Close the belly of an 835 g quadcopter and let it stand on its tail end, on two 6 mm rubber feet, 2 mm thick, at (±15.5, −63), which carry about 2.6 N each at rest (x from the centreline, y forward, z up from the ground). The frame's rim lies at z = 38, 29 mm in half width at the waist and 37 at the tail, with bosses for 2 mm screws at (±21, 31), (±21, −45) and (0, −72); a blower at (0, 11) draws outside air through a foam ring, 18 × 23.5 × 3 mm, on its face at z = 24, and warm air leaves near y = −48. Cameras 5.6 mm across look down at y = −34 and −7.5 from z = 17.4, with a ranger 6.4 × 12.4 mm at y = −20.8; at y = 7 a USB-C grip of 12.35 × 6.5 mm enters on the right and a card of 11 × 1 mm on the left, at z = 34, and 50,000 covers are needed a year. Three more things cross the rim. The rear arms turn on level barrels 14.6 mm across, whose axes lie at z = 38, pass through (±35, −57.9) and point outward and 32° forward. The backward cameras' pods have necks 12.1 mm wide and 11.8 high, which pass the tail wall at x = ±24.7, centred on z = 40.5. Each port has a soft cover, 0.9 mm thick, on a tether 1.2 mm wide and 3.4 high, 10.9 mm behind the port's middle on the right and as far ahead of it on the left.

One moulding has to be skin, landing gear and air duct, so I use tough PC-ABS with 1.2 mm walls. The tub is 21 mm deep and its floor lies at z = 17, just below the cameras.

The rear legs are hollow cones that widen at 7° toward the belly, since a sideways landing bends them most at the root. Screw heads sit in deep wells and bear close under the frame's bosses, so tightening doesn't bow the floor.

A collar round the inlet rises to z = 22. It squeezes the 3 mm foam to 2 mm, so the blower can't draw warm air from inside the hull. On the ground some can still come back under the belly, since inlet and outlet both face down, 44 mm apart. Slots 1.8 mm wide let air in and out.

The USB opening is a notch in the rim, closed by the frame from above. It forms on leaning shut-offs without a slide. Only the card's slot, 11.5 × 1.3 mm with a flared mouth, needs one.

CAD program (build123d, mm):

```python
"""Bottom cover. The belly, with the rear legs, air slots and windows of the downward sensors."""

from functools import cache
from math import copysign, radians, tan
from build123d import *

WALL, DRAFT, RIB_DRAFT = 1.2, 1, 0.6
SHUT_OFF = 3
ROOT_R = 0.6
CLEAR_D = 2.3
WELL_D = 4.4
FOOT_H = 2
BELLY = 17
SEAM = 38
WAIST = 29.2
HULL = [(33, -80.3, 2), (36.8, -66.7, 0.8), (WAIST, -55.4, 1), (WAIST, 35.5, 2), (17, 45.5, 3)]  # x, y, corner radius
BELLY_PLAN = [(20.5, -73, 5), (23, -62, 12), (22.5, -52, 12), (22.5, 24.5, 9), (12, 33, 8)]
TAIL_POD_X = 24.7
TAIL_POD_Z = 40.5
TAIL_NOTCH = (12.6, 12)
BELLY_SCREWS = [(21, 31), (-21, 31), (21, -45), (-21, -45), (0, -72)]
AIR_PITCH, AIR_IN, AIR_OUT = 3.6, (4.5, 7.5, 9, 7.5, 4.5), (-55, -42)  # slots in the belly
FOOT_AT, FOOT_D = (15.5, -63), 6
PORT_Y, PORT_W, PORT_H = 7, 13.4, 8  # takes a USB-C plug's grip of 12.35 x 6.5
PORT_SEAT = 28.3
ANCHOR = (-10.9, 1.2, 3.4)
CARD_SLOT = (11.5, 1.3)
CARD_Z = 34.05
CARD_WALL = (26.2, 27.2)
PLATE_Z = 30
DOWN_EYES, RANGER_Y = (-34, -7.5), -20.8
BLOWER_H = 6
BLOWER_Y = 11
COLLAR_D = 21.9
SEAL_GAP = 2
VISION_D = 5.6
REAR_HINGE = (35, -57.9, SEAM)
REAR_AXIS = 32
BORE_L = 17
REAR_BARREL_D = 14.6
REAR_BARREL_L = BORE_L + 2.5


def whole(half):
    """A plan from its right half."""
    return [*half, *((-x, y, r) for x, y, r in reversed(half))]


def both(shape):
    return [shape, shape.mirror(Plane.YZ)]


def oblong(x0, x1, y0, y1, radius=0):
    return [(x0, y0, radius), (x1, y0, radius), (x1, y1, radius), (x0, y1, radius)]


def outline(corners, z=0, inset=0):
    """A closed wire through anticlockwise corners (x, y, radius), moved inward by inset."""
    points, turns = [Vector(x, y, z) for x, y, _ in corners], []
    for k, point in enumerate(points):
        come, go = (point - points[k - 1]).normalized(), (points[(k + 1) % len(points)] - point).normalized()
        tip = point + Vector(0, 0, 1).cross(come + go) * (inset / (1 + come.dot(go)))
        radius = corners[k][2] and max(corners[k][2] - (inset if come.cross(go).Z > 0 else -inset), 0.2)
        reach = radius * tan(radians(come.get_angle(go)) / 2)
        turns.append((tip - come * reach, come, tip + go * reach))
    edges = []
    for (start, way, end), following in zip(turns, turns[1:] + turns[:1]):
        edges += [Edge.make_tangent_arc(start, way, end)] if start != end else []
        edges.append(Edge.make_line(end, following[0]))
    return Wire(edges)


def prism(corners, z0, z1, draft=DRAFT, inset=0):
    """A plan drawn from z0 to z1, narrowing by the draft (widening if that is negative)."""
    return Solid.make_loft([outline(corners, z0, inset), outline(corners, z1, inset + abs(z1 - z0) * tan(radians(draft)))], ruled=True)


def slab(x0, x1, y0, y1, z0, z1, draft=0, radius=0):
    return prism(oblong(*sorted((x0, x1)), *sorted((y0, y1)), radius), z0, z1, draft)


def notch(back, mouth, y0, y1, z0, z1, radius=0):
    """A way along x through a wall, narrowing from z0 to z1: its edges and its mouth lean for the shut-off, its back has only draft."""
    lean, draft = (abs(z1 - z0) * tan(radians(angle)) for angle in (SHUT_OFF, RIB_DRAFT))
    way = copysign(1, mouth - back)
    narrow = oblong(*sorted((back + way * draft, mouth - way * lean)), y0 + lean, y1 - lean, radius)
    return Solid.make_loft([outline(oblong(*sorted((back, mouth)), y0, y1, radius), z0), outline(narrow, z1)], ruled=True)


def post(x, y, d, z0, z1, draft=RIB_DRAFT):
    """A round of diameter d at z0 that narrows toward z1 by the draft."""
    plane, length = Plane((x, y, z0), x_dir=(0.6, 0.8, 0), z_dir=(0, 0, z1 - z0)), abs(z1 - z0)
    return Solid.make_cone(d / 2, d / 2 - length * tan(radians(draft)), length, plane) if draft else Solid.make_cylinder(d / 2, length, plane)


def inside_corners(part, z):
    """The edges where walls and bosses stand on the level z."""
    return [edge for edge in part.edges() if all(abs((edge @ t).Z - z) < 0.001 for t in (0, 0.5, 1)) and edge.is_interior]


def swell(wide, narrow, z0, z1, steps, wall=0):
    """A smooth solid from one plan at z0 to a narrower one at z1; steps are (share of the height, share of the narrowing)."""
    way = 1 if z1 > z0 else -1
    z0, z1 = z0 - way * 0.3 * bool(wall), z1 - way * wall
    plan = lambda t: whole([[u + (v - u) * t for u, v in zip(a, b)] for a, b in zip(wide, narrow)])
    return Solid.make_loft([outline(plan(t), z0 + (z1 - z0) * h, wall * (1 - 0.5 * t * t)) for h, t in steps])


REAR_ARM = Location(REAR_HINGE, (0, 0, REAR_AXIS))
REAR_BARREL = Location(Plane((-BORE_L, 0, 0), x_dir=(0, 0, -1), z_dir=(1, 0, 0)))  # the barrel's mouth, in the arm


@cache
def belly(wall=0):
    hull = [(x - 0.15, y - (0.15 if y > 0 else -0.15), r) for x, y, r in HULL]
    return swell(hull, BELLY_PLAN, SEAM, BELLY, [(0, 0), (0.2, 0.03), (0.4, 0.1), (0.6, 0.23), (0.78, 0.42), (0.92, 0.69), (1, 1)], wall)


def barrel_openings():
    return both(REAR_ARM * REAR_BARREL * post(0, 0, REAR_BARREL_D + 0.5, -1, REAR_BARREL_L, 0))


def tail_notches(z1):
    return both(slab(TAIL_POD_X - TAIL_NOTCH[0] / 2, TAIL_POD_X + TAIL_NOTCH[0] / 2, -83, -77.5, SEAM + (0.5 if z1 < SEAM else -0.5), z1, SHUT_OFF if z1 < SEAM else RIB_DRAFT))


PORTS = [Location((side * PORT_SEAT, PORT_Y, SEAM), (0, 0, 90 - 90 * side)) for side in (1, -1)]  # x outward: USB-C on the right, the card on the left


def port_windows():
    """Notches in the belly's rim, which the frame closes from above: for the ports, and for their covers' tethers."""
    at, w, h = ANCHOR
    floors = (-3, CARD_WALL[1] - PORT_SEAT)
    return [port * way for port, floor in zip(PORTS, floors)
            for way in (notch(floor, 2, -PORT_W / 2, PORT_W / 2, 0.5, -PORT_H), notch(-3, 2, at - w / 2 - 0.2, at + w / 2 + 0.2, 0.5, -h - 0.1))]


def card_funnel(reach=CARD_WALL[1] + 0.2):
    """The card's slot, which flares outward to guide the card and to let a fingernail press it."""
    w, h = CARD_SLOT
    stages = ((CARD_WALL[0] - 0.3, 0, 0), (CARD_WALL[0] + 0.4, 0.02, 0.02), (CARD_WALL[1] + 0.1, 0.5, 0.9), (reach, 0.5 + 0.01 * (reach - CARD_WALL[1]), 0.9 + 0.01 * (reach - CARD_WALL[1])))
    place = Location(Plane((0, PORT_Y, CARD_Z), x_dir=(0, 1, 0), z_dir=(-1, 0, 0)))
    return place * Solid.make_loft([outline(oblong(-w / 2 - u, w / 2 + u, -h / 2 - v, h / 2 + v), x) for x, u, v in stages], ruled=True)


def belly_slots():
    """Air comes in under the blower and leaves toward the tail."""
    spans = [(k, BLOWER_Y - half, BLOWER_Y + half) for k, half in enumerate(AIR_IN, -2)] + [(k, *AIR_OUT) for k in range(-3, 4)]
    return [slab(AIR_PITCH * k - 0.9, AIR_PITCH * k + 0.9, y0, y1, BELLY - 1, BELLY + 2, 0, 0.8) for k, y0, y1 in spans]


with BuildPart() as cover:
    add(belly())
    add(both(post(*FOOT_AT, FOOT_D + 0.6, FOOT_H, BELLY + 0.5, -7)))
    add([belly(WALL), *both(post(*FOOT_AT, FOOT_D - 1.5, FOOT_H + WALL, BELLY + 2, -7))], mode=Mode.SUBTRACT)
    add([post(x, y, WELL_D + 2 * WALL, SEAM, BELLY, -RIB_DRAFT) & (belly(WALL / 2) & slab(-45, 45, -90, 50, 0, SEAM)) for x, y in BELLY_SCREWS])
    add([post(x, y, WELL_D, SEAM - WALL, BELLY - 1, -RIB_DRAFT) + post(x, y, CLEAR_D, SEAM - 2, SEAM + 1, 0) for x, y in BELLY_SCREWS], mode=Mode.SUBTRACT)
    rim = PLATE_Z - BLOWER_H - SEAL_GAP  # of the collar through which the blower draws outside air only
    add(post(0, BLOWER_Y, COLLAR_D, rim, BELLY + 0.5, -DRAFT) - post(0, BLOWER_Y, COLLAR_D - 2, rim, BELLY, DRAFT))
    fillet([edge for z in (FOOT_H + WALL, BELLY, BELLY + WALL) for edge in inside_corners(cover.part, z)], ROOT_R)
    add(belly_slots(), mode=Mode.SUBTRACT)
    add([post(0, y, VISION_D + 1, BELLY - 1, BELLY + 2, 0) for y in DOWN_EYES] + [slab(-3.5, 3.5, RANGER_Y - 6.5, RANGER_Y + 6.5, BELLY - 1, BELLY + 2, 0, 2)], mode=Mode.SUBTRACT)
    backing = [port * slab(-WALL - 0.1, 2, -14.2, 12.8, -11, 0, RIB_DRAFT) for port in PORTS] + [PORTS[1] * slab(CARD_WALL[0] - PORT_SEAT - 0.15, 2, -7.8, 7.8, -14, 0, RIB_DRAFT)]
    add([each & belly(WALL / 2) for each in backing])
    add([port * slab(0, 3, -13, 11.6, 0.5, -11, -RIB_DRAFT) for port in PORTS], mode=Mode.SUBTRACT)  # seats for the port covers, with room for a fingernail
    add(port_windows() + barrel_openings() + tail_notches(TAIL_POD_Z - TAIL_NOTCH[1] / 2), mode=Mode.SUBTRACT)
    add(card_funnel(), mode=Mode.SUBTRACT)

result = cover.part
```
